Design the flat member that joins four motors to the chassis of a small drone. Sizes are from its centre.
- Motors hang below at (±26.5, ±26.5). Each has three M1.4 threads on a 6.6 mm circle, one pointing outward on the diagonal, and a shaft end with a 2.6 mm ring that needs a clear hole.
- Each motor with its propeller weighs 3.5 g, lifts up to 0.8 N and turns at 583 to 1083 Hz.
- Four rubber dampers at (±12.75, ±12.75) fit a 3.6 mm hole in a 1.5 mm thickness; their flanges are 5.2 mm across.
- Four 1.6 mm screws on the x and y axes, 18 mm out, clamp it to the chassis, whose posts bear at 21 to 22.8 mm.
- Motor leads are soldered to a board underneath after fitting, and a harness and other leads pass through. Nothing may chafe them.
- Make 300 a year.

The dampers set the thickness at 1.5 mm. Arms run diagonally and braces run straight, so I want equal stiffness in both directions: 7075-T6, drilled and routed from sheet, tumbled to break the edges and anodised.

The arms are 4 mm wide. With a 17 mm lever, 0.8 N gives 13.6 N mm / 1.5 mm³ = 9 MPa at the root and bends the arm by about 0.02 mm. With 3.5 g at its end that arm alone rings near 600 Hz, close to hover speed, so it must be tested. Braces 1.9 mm wide tie front and rear motor pads.

A large window opens the middle for soldering and for the harness. Its edge leaves a 4 mm tab for each chassis screw, a seat round each damper, and notches beside the tabs for leads. The window's smallest inside corner, 0.9 mm in radius, admits a cutter up to 1.8 mm.

The model, in build123d:

```python
"""Main plate."""

from math import cos, radians, sin, sqrt
from build123d import *

CUT = Mode.SUBTRACT
ARM = 26.5  # each motor axis from the centre, along x and y
PLATE_T = 1.5
STACK = 25.5  # standard 25.5 mm board pattern
CORNER = STACK / sqrt(2)  # the flight board is turned 45 degrees, so its holes lie on the axes
MOTOR_PCD, MOTOR_HOLE = 6.6, 1.5  # standard 3 x M1.4 motor pattern
WIDE_HOLE = 3.6  # for each motor shaft and each damper
LOBE_R, PAD_WAIST = 2, 3.45  # the pad is a rounded triangle with hollow flanks
ARM_W, BRACE_W, BRACE_X = 4, 1.9, 28.6
BULGE, BULGE_W, WAIST, PLATE_BLEND, BRACE_BLEND, STACK_HOLE = 23.4, 3.8, 15.9, 2.8, 1.9, 1.7
WINDOW_EDGE = [(16, 2, 1.9), (20.1, 2, 0.9), (20.1, 3.6, 1.2), (14.7, 9, 1.5), (11.4, 9, 2)]


def polar(r, angle):
    return r * cos(radians(angle)), r * sin(radians(angle))


def fourfold(eighth):
    """The whole outline from its (x, y, radius) corners between 0 and 45 degrees."""
    quarter = eighth + [(y, x, r) for x, y, r in reversed(eighth)]
    return [(x * c - y * s, x * s + y * c, r) for c, s in ((1, 0), (0, 1), (-1, 0), (0, -1)) for x, y, r in quarter]


def both_sides(half):
    return half + [(-x, *rest) for x, *rest in reversed(half)]


def rounded(corners):
    """A face from (x, y, radius) corners."""
    with BuildSketch() as shape:
        Polygon(*[corner[:2] for corner in corners], align=None)
        for radius in {r for _, _, r in corners if r}:
            fillet([shape.vertices().sort_by_distance((x, y, 0))[0] for x, y, r in corners if r == radius], radius)
    return shape.sketch


def motor_pad():
    """Three lobes round the motor's screws, one along +x."""
    with BuildSketch() as pad:
        with BuildLine():
            for angle in (0, 120, 240):
                lobe = lambda turn, at=angle: Vector(polar(MOTOR_PCD / 2, at)) + Vector(polar(LOBE_R, at + turn))
                ThreePointArc(lobe(-68), lobe(0), lobe(68))
                ThreePointArc(lobe(68), polar(PAD_WAIST, angle + 60), lobe(-68, angle + 120))
        make_face()
    return pad.sketch


def plate_outline():
    edge, outer, inner = ARM_W / sqrt(2), BRACE_X + BRACE_W / 2, BRACE_X - BRACE_W / 2  # an arm's edges run along x - y = +-edge
    half = [(BULGE_W, -BULGE, PLATE_BLEND), (WAIST - edge, -WAIST, PLATE_BLEND), (ARM - edge, -ARM, 0), (outer, -ARM, 0)]
    body = rounded(both_sides(half + [(x, -y, r) for x, y, r in reversed(half)]))
    half = [(inner, edge - inner, BRACE_BLEND), (WAIST, edge - WAIST, PLATE_BLEND), (BULGE, -BULGE_W, PLATE_BLEND)]
    bay = rounded([(x, -y, r) for x, y, r in half] + half[::-1])
    window, pad = rounded(fourfold(WINDOW_EDGE)), motor_pad()
    with BuildSketch() as outline:
        add(body)
        with PolarLocations(sqrt(2) * ARM, 4, 45):
            add(pad)
        with PolarLocations(0, 2):
            add(bay, mode=CUT)
        add(window, mode=CUT)
    return outline.sketch


def plate_holes():
    """(x, y, diameter) of every hole in the plate."""
    holes = []
    for angle in (45, 135, 225, 315):
        x, y = polar(sqrt(2) * ARM, angle)
        holes += [(x, y, WIDE_HOLE), (*polar(CORNER, angle), WIDE_HOLE), (*polar(CORNER, angle - 45), STACK_HOLE)]
        holes += [(x + u, y + v, MOTOR_HOLE) for u, v in (polar(MOTOR_PCD / 2, angle + k) for k in (0, 120, 240))]
    return holes


outline = plate_outline()
with BuildPart() as plate:
    extrude(outline, amount=PLATE_T)
    necks = [(x * (ARM - ARM_W), y * (ARM - 1), 0) for x in (1, -1) for y in (1, -1)]
    fillet([plate.edges().filter_by(Axis.Z).sort_by_distance(neck)[0] for neck in necks], BRACE_BLEND)
    for x, y, d in plate_holes():
        with Locations((x, y)):
            Hole(d / 2)

result = plate.part
```
